This part roofs the space between a mower's engine and its electrical box, carries the parked handset and a customer's bracket on two M8 screws 35 mm apart at the right edge, and must bear 300 N from a leaning person, 200 mm from the middle and near its front; 500 are needed a year. From the middle of the box's front roof edge, it rests on that roof, whose 6.6 mm fixing holes, 38 mm behind and 205 mm to either side, take M5 studs pressed into this part, and on two uprights 28 mm wide, centred 278 mm to either side and standing 159 to 186 mm ahead. A fuel tank 272 mm wide comes up through its level as far back as 170 mm ahead of that edge, and a throttle cable rises 143 mm to the left, back to 130 mm ahead.

It is a shelf with a large bite out of its front. I make it from one 3 mm S235 sheet, laser-cut and bent, so that it can be welded to the uprights.

The sheet is 604 mm wide and 244 mm deep. The bay is 284 mm wide at its rear and widens to 304 mm toward the front, which leaves 16 mm on each side of the tank and lets the throttle cable pass freely.

Two wings remain, and the 300 N acts on one of them 64 mm inside its upright: 19 N m. Skirts 15 mm deep along the sides and the wings' fronts stiffen them. A 60 mm strip with its skirt has 184 mm³, which gives about 105 MPa.

The rear corners are rounded to 70 mm, and the side skirts stop where the curve begins, since a straight bend can't follow it. Two 9 mm holes take the bracket's screws.

The model, in CadQuery:

```python
"""Cover. The middle of the box's front roof edge is at (0, 340, 0); x points to the machine's left, y to the rear and z up."""

import cadquery as cq

SIDES = (1, -1)  # left, right
CLEAR = {3: 3.4, 5: 5.5, 6: 6.6, 8: 9, 10: 11, 12: 13}
COVER_T, COVER_HALF, COVER_FRONT, COVER_REAR, COVER_SKIRT, COVER_CORNER = 3, 302, 148, 392, 15, 70
COVER_WING, COVER_BAY, COVER_BAY_Y = 200, 142, 258
COVER_STUDS = [(s * 205, 378) for s in SIDES]
COVER_BOLTS = [(-278, 305), (-278, 340)]  # for a bracket of the user's


def folded(plane, origin, outer, inner):
    """The section of a skirt bent down from the sheet, from its outer face to its inner end; inside radius t."""
    t = COVER_T
    way = 1 if outer > inner else -1
    back, bend = outer - way * t, outer - way * 2 * t
    return (
        cq.Workplane(plane, origin=origin)
        .moveTo(inner, 0)
        .lineTo(bend, 0)
        .tangentArcPoint((back, -t), relative=False)
        .lineTo(back, t - COVER_SKIRT)
        .lineTo(outer, t - COVER_SKIRT)
        .lineTo(outer, -t)
        .tangentArcPoint((bend, t), relative=False)
        .lineTo(inner, t)
        .close()
    )


def make_cover():
    t, side, front = COVER_T, COVER_HALF - 2 * COVER_T - 1, COVER_FRONT + 2 * COVER_T + 1

    # corners on the +x side: x, y, radius
    corners = [
        (side, COVER_REAR, COVER_CORNER),
        (side, front, 0),
        (COVER_BAY + 10, front, COVER_WING - COVER_BAY - 10),
        (COVER_BAY + 10, front + 62, 10),
        (COVER_BAY, front + 72, 10),
        (COVER_BAY, COVER_BAY_Y, 14),
    ]
    outline = [(x, y) for x, y, _ in corners] + [(-x, y) for x, y, _ in corners[::-1]]
    cover = cq.Workplane("XY").polyline(outline).close().extrude(t)
    for x, y, r in corners:
        if r:
            cover = (
                cover.edges("|Z")
                .filter(lambda e: abs(abs(e.Center().x) - x) < 0.01 and abs(e.Center().y - y) < 0.01)
                .fillet(r)
            )

    side_skirt = folded("XZ", (0, front, 0), COVER_HALF, COVER_HALF - 8).extrude(-(COVER_REAR - COVER_CORNER - front))
    front_skirt = folded("YZ", (COVER_WING, 0, 0), COVER_FRONT, COVER_FRONT + 8).extrude(side - COVER_WING)
    for skirt in (side_skirt, front_skirt):
        cover = cover.union(skirt).union(skirt.mirror("YZ"))

    return (
        cover.copyWorkplane(cq.Workplane("XY", origin=(0, 0, t)))
        .pushPoints(COVER_STUDS)
        .hole(5)
        .pushPoints(COVER_BOLTS)
        .hole(CLEAR[8])
    )


result = make_cover()
```
